- Purpose: hold a forward camera and a satellite antenna on the nose of a boat's plastic equipment pod, and lead both cables inside unseen and dry.
- Datum: the pod's brow on the centreline, where the lines of bow and foredeck would meet; the edge itself is rounded to 45 mm. 60 mm to the side, the brow lies 10 mm further aft. The foredeck rises aft at about 11°; the bow falls away aft below.
- Pod openings: a 44 mm cable hole through the rounded edge, centred 37 mm aft and 3 mm below the datum, its axis falling aft at 40°, and four 6 mm holes at 94 and 152 mm aft, 58 mm to each side.
- Camera: 104 mm square, 53 mm deep plus dome, four screws on a 70 mm square, lead at its centre. It looks level ahead; its axis is 15 mm below the datum and its back 10 mm aft.
- Antenna: 5/8-11 thread, 0.5 kg, level, lead at its centre, axis 42 mm aft.
- Spray, sun, 3 g slams. 30 a year.

One piece has to fit a sloping, swept nose underneath and offer a vertical and a level seat on top. At 30 a year that suits powder-printed PA12, painted against the sun. No mould is needed, and the underside is simply the pod's own shape, moved 1.6 mm ahead and 0.7 mm up. That leaves about 1 mm square to the skin, and up to 1.7 mm round the edge, for the bed of butyl that keeps the joint dry; a plain 0.15 mm of clearance ahead would leave it 0.03 mm on the foredeck. Only a foot 16 mm across round each screw stands on the skin; without it the screws would press the butyl out.

Left solid, the hood would be a block of over 2 litres, up to about 60 mm thick, which holds heat in the powder and warps. So it is cored from below to about 1 litre, with most walls 6 to 9 mm thick. It stays thicker, up to about 20 mm, round the screws, behind and below the camera and at the rear end. A land 15 to 23 mm wide runs round the rim for the butyl, and the loose powder comes out through the opening inside it.

The camera sits in a recess that narrows from 122 to 107 mm square, so only the front 5 mm of its body and the dome stand out. Behind it a 28 mm seat, 1.5 mm deep, squeezes a 2 mm O-ring by a quarter round the lead.

A conical boss carries the antenna on a bonded threaded nipple. The bore below it and the camera's cable bore both open into the hollow over the pod's one cable hole, so both leads enter there. The antenna's foot is bedded on the boss in sealant; without it spray would creep up the thread and down the nipple.

Four M5 screws stand square to the foredeck, their heads sunk in 11 mm bores on sealing washers, which keep water out of the screw holes. The loads are small: 3 g on the antenna is 15 N, and on the hood itself, some 1 kg, about 30 N.

The part in CadQuery (millimetres):

```python
"""Camera hood. It is bolted through the foredeck on a bed of butyl, and the antenna's foot is bedded on it in sealant; neither is drawn.
x to port, y aft, z up, counted from the boat's origin: the brief's datum lies at (0, 128, 1066)."""

from math import exp, hypot
import cadquery as cq

CLEARANCE = {3: 3.4, 4: 4.5, 5: 5.5, 6: 6.6, 8: 9, 10: 11, 12: 13.5}
DOWN = (0, 0, -1)
AFT = (0, 1, 0)
LEAD_SEAT = 28
SEAT_DEPTH = 1.5
GLUE = 0.15
POD_HALF, POD_NOSE, POD_SWEEP, POD_BACK, POD_Z, POD_BROW_Z, POD_KEEL_Z, POD_CHINE_Z, POD_KEEL = 366, 128, 270, 810, 1106, 1066, 492, 724, 24
POD_BROW_R, POD_FOOT_R, POD_RAKE, POD_HOLLOW, POD_KNUCKLE = 45, 90, (0.6, 0.47), 2.65, (340, 220)
POD_BUTTOCKS = [0, 6, 13, 21, 31, 44, 60, 80, 104, 132, 164, 200, 240, 281, 323, POD_HALF]
HOOD_Y, HOOD_Z, HOOD_HALF = (90, 300), (981, 1123), (77, 87)
HOOD_SCREWS, HOOD_SEAT = [(x, y) for x in (-58, 58) for y in (222, 280)], 13
BED, LAND, FOOT = (1.6, 0.7), 15, 16  # BED: the pod's shape moved so far ahead and up leaves 1 mm for butyl, square to the skin
WALL, CAMERA_SEAT_T = 6, 14
CAMERA, CAMERA_Y, CAMERA_Z, CAMERA_SCREW = 104, 138, 1051, 35
ANTENNA_Y, ANTENNA_Z = (170, 2740), (1144, 1213)


def outline(plane, corners):
    """A face on the plane through corners (x, y, radius)."""
    face = cq.Face.makeFromWires(cq.Wire.makePolygon([cq.Vector(x, y, 0) for x, y, _ in corners], close=True))
    for x, y, r in corners:
        corner = cq.Vector(x, y, 0)
        vertex = min(face.Vertices(), key=lambda v: (v.Center() - corner).Length)
        face = face.fillet2D(r, [vertex])
    return face.moved(cq.Location(plane))


def rounded_square(size):
    return cq.Sketch().rect(size, size).vertices().fillet(size / 2 - 20)


def hole(at, along, d, depth):
    """Cutter for a drilled hole, with the drill's point at its end."""
    r = d / 2
    cutter = (
        cq.Workplane("XZ")
        .polyline([(0, -1), (r, -1), (r, depth), (0, depth + 0.6 * r)])
        .close()
        .revolve(360, (0, 0, 0), (0, 1, 0))
    )
    return cutter.val().moved(cq.Location(cq.Plane(at, normal=along)))


def pod_sweep(x):
    return (hypot(x / POD_HALF, 0.6) - 0.6) / (hypot(1, 0.6) - 0.6)


def pod_bow(x, z):
    sweep = pod_sweep(x)
    return POD_NOSE + POD_SWEEP * sweep + (POD_RAKE[0] + (POD_RAKE[1] - POD_RAKE[0]) * sweep) * (POD_BROW_Z - z)


def pod_knuckle(x):
    return POD_KNUCKLE[0] + POD_KNUCKLE[1] * pod_sweep(x)


def pod_deck(x, y):
    """The foredeck, which rises from the brow to the knuckle."""
    nose, knuckle = pod_bow(x, POD_BROW_Z), pod_knuckle(x)
    return cq.Vector(x, y, POD_BROW_Z + (POD_Z - POD_BROW_Z) * (y - nose) / (knuckle - nose))


def pod_bottom(x):
    """The hollow V from keel to chine."""
    out = (hypot(x, POD_KEEL) - POD_KEEL) / (hypot(POD_HALF, POD_KEEL) - POD_KEEL)
    return POD_KEEL_Z + (POD_CHINE_Z - POD_KEEL_Z) * (1 - exp(-POD_HOLLOW * out)) / (1 - exp(-POD_HOLLOW))


def pod_body():
    sections = []
    for x in [-x for x in POD_BUTTOCKS[:0:-1]] + POD_BUTTOCKS:
        bottom = pod_bottom(x)
        corners = [
            (POD_BACK, POD_Z, 20),
            (pod_knuckle(x), POD_Z, 200),
            (pod_bow(x, POD_BROW_Z), POD_BROW_Z, POD_BROW_R),
            (pod_bow(x, bottom), bottom, POD_FOOT_R),
            (POD_BACK, bottom, 30),
        ]
        sections.append(outline(cq.Plane.named("YZ", (x, 0, 0)), corners).outerWire())
    return cq.Workplane(obj=cq.Solid.makeLoft(sections))


def hood_screws():
    """Places and outward directions of the hood's screws on the pod's foredeck."""
    screws = []
    for x, y in HOOD_SCREWS:
        across = pod_deck(x + 1e-4, y) - pod_deck(x - 1e-4, y)
        along = pod_deck(x, y + 1e-4) - pod_deck(x, y - 1e-4)
        screws.append((pod_deck(x, y), across.normalized().cross(along.normalized()).normalized()))
    return screws


(low, high), (narrow, wide) = HOOD_Z, HOOD_HALF
face = outline(
    cq.Plane.named("XZ", (0, HOOD_Y[1], 0)),
    [(-narrow, low, 20), (narrow, low, 20), (wide, high, 22), (-wide, high, 22)],
)
hollow = outline(
    cq.Plane.named("XZ", (0, HOOD_Y[1] - LAND, 0)),
    [(WALL - narrow, low + LAND, 8), (narrow - WALL, low + LAND, 8), (wide - WALL, high - WALL, 16), (WALL - wide, high - WALL, 16)],
)
housing = CAMERA + 5 + 2 * WALL
pod = pod_body()
screws = hood_screws()

# along both sides they carry the land for the butyl
lips = pod.translate((0, -(WALL + 1) * BED[0], (WALL + 1) * BED[1])).cut(
    cq.Workplane("XY").box(2 * (narrow - LAND), 2000, 3000)
)

# what is taken out from below
core = cq.Workplane(obj=cq.Solid.extrudeLinear(hollow, cq.Vector(0, -(HOOD_Y[1] - LAND - HOOD_Y[0] - 8), 0)))
core = core.union(
    cq.Workplane(obj=cq.Solid.makeCone(60 - WALL, 38 - WALL, ANTENNA_Z[0] - high, cq.Vector(0, ANTENNA_Y[0], high - WALL)))
)
# stays solid round the nipple
core = core.cut(cq.Workplane("XY", origin=(0, ANTENNA_Y[0], ANTENNA_Z[0])).circle(14).extrude(-30))
# round and behind the camera
core = core.cut(
    cq.Workplane("XZ", origin=(0, CAMERA_Y + CAMERA_SEAT_T, CAMERA_Z)).placeSketch(rounded_square(housing)).extrude(60)
)
for p, n in screws:  # and round the screws
    core = core.cut(cq.Workplane(cq.Plane(p, normal=n)).circle(12).extrude(50, both=True))
core = core.cut(lips)

hood = cq.Workplane(obj=cq.Solid.extrudeLinear(face, cq.Vector(0, HOOD_Y[0] - HOOD_Y[1], 0)))
hood = hood.faces("<Y").edges().fillet(9)
hood = hood.union(
    cq.Workplane(obj=cq.Solid.makeCone(60, 38, ANTENNA_Z[0] - high, cq.Vector(0, ANTENNA_Y[0], high)))
)
hood = hood.faces(">Z").edges().fillet(10)
hood = hood.cut(
    cq.Workplane("XZ", origin=(0, HOOD_Y[0], CAMERA_Z))
    .placeSketch(
        rounded_square(CAMERA + 18),
        rounded_square(CAMERA + 5).moved(cq.Location((0, 0, -8))),
        rounded_square(CAMERA + 3).moved(cq.Location((0, 0, HOOD_Y[0] - CAMERA_Y))),
    )
    .loft(ruled=True)
)
for x in (-CAMERA_SCREW, CAMERA_SCREW):
    for z in (-CAMERA_SCREW, CAMERA_SCREW):
        hood = hood.cut(hole((x, CAMERA_Y, CAMERA_Z + z), AFT, 2.8, 12))
hood = (
    hood.cut(hole((0, CAMERA_Y, CAMERA_Z), AFT, 22, 40))
    .cut(hole((0, ANTENNA_Y[0], ANTENNA_Z[0]), DOWN, 13.6, 90))
    .cut(hole((0, ANTENNA_Y[0], ANTENNA_Z[0]), DOWN, 16.1, 18))
    .cut(cq.Workplane("XZ", origin=(0, CAMERA_Y, CAMERA_Z)).circle(LEAD_SEAT / 2).extrude(SEAT_DEPTH, both=True))
    .cut(pod.translate((0, -BED[0], BED[1])))
    .cut(core)
)
for p, n in screws:  # feet that stand on the skin
    hood = hood.union(cq.Workplane(cq.Plane(p + n * GLUE, normal=n)).circle(FOOT / 2).extrude(5))
for p, n in screws:
    hood = hood.cut(hole(p, n, CLEARANCE[5], 20)).cut(hole(p + n * (HOOD_SEAT + 1), n, 11, 40))

result = hood
```
